- **What it does:** closes the rear end of a telescopic boom and holds the cylinder that pushes the boom out. 100 a year.
- **Datum:** the boom's axis.
- **Boom:** square steel tube, 150 mm outside, 8 mm walls; its end face meets this part.
- **Beside it:** two steel cheeks, inner faces 95 mm each side of the axis. All are welded together.
- **Cylinder:** 60 mm barrel, lying on the axis inside the boom, put in from the rear. Its rear flange, 110 x 80 mm, has four M10 screws at ±43 mm across and ±25 mm up. They reach 15 mm past the flange.
- **Oil pipes:** run forward above, undersides 86 mm over the axis.
- **Inside:** the sliding tube stops 4 mm short of the boom's end, so nothing may stand forward.
- **Force:** 23.6 kN, pulling the flange rearward.

The cylinder pushes the boom forward and so pulls its own flange off this part. The plate must carry 23.6 kN from four screws out to the boom's walls.

I cut it from 15 mm S355 by laser. The screws stand 28 mm inside the middle of the tube's wall. Two screws a side give 11.8 kN × 28 mm = 330 N m, and over the 109 mm of height left by the middle hole that is 330,000 / 4,088 mm³ = 81 MPa. The same 15 mm gives the M10 threads one and a half diameters, and the screws end flush in front, clear of the sliding tube.

It is 190 mm wide, to fill the gap between the cheeks and be welded to both. At 170 mm high it stands 10 mm past the tube above and below, which makes a ledge for the weld, and stays 1 mm under the oil pipes.

The middle hole is 61 mm, so the barrel slides through from behind.

The part in CadQuery (millimetres):

```python
"""Boom cap."""

import cadquery as cq

THICK = 15
SLIDER_X = 95
CAP_H = 170
REACH_D = 60
REACH_HOLES = (86, 50)

result = (
    cq.Workplane("XY")
    .rect(2 * SLIDER_X, CAP_H)
    .extrude(THICK)
    .cut(cq.Workplane("XY").circle((REACH_D + 1) / 2).extrude(THICK))
    .cut(cq.Workplane("XY").rarray(*REACH_HOLES, 2, 2).circle(10 / 2).extrude(THICK))
)
```
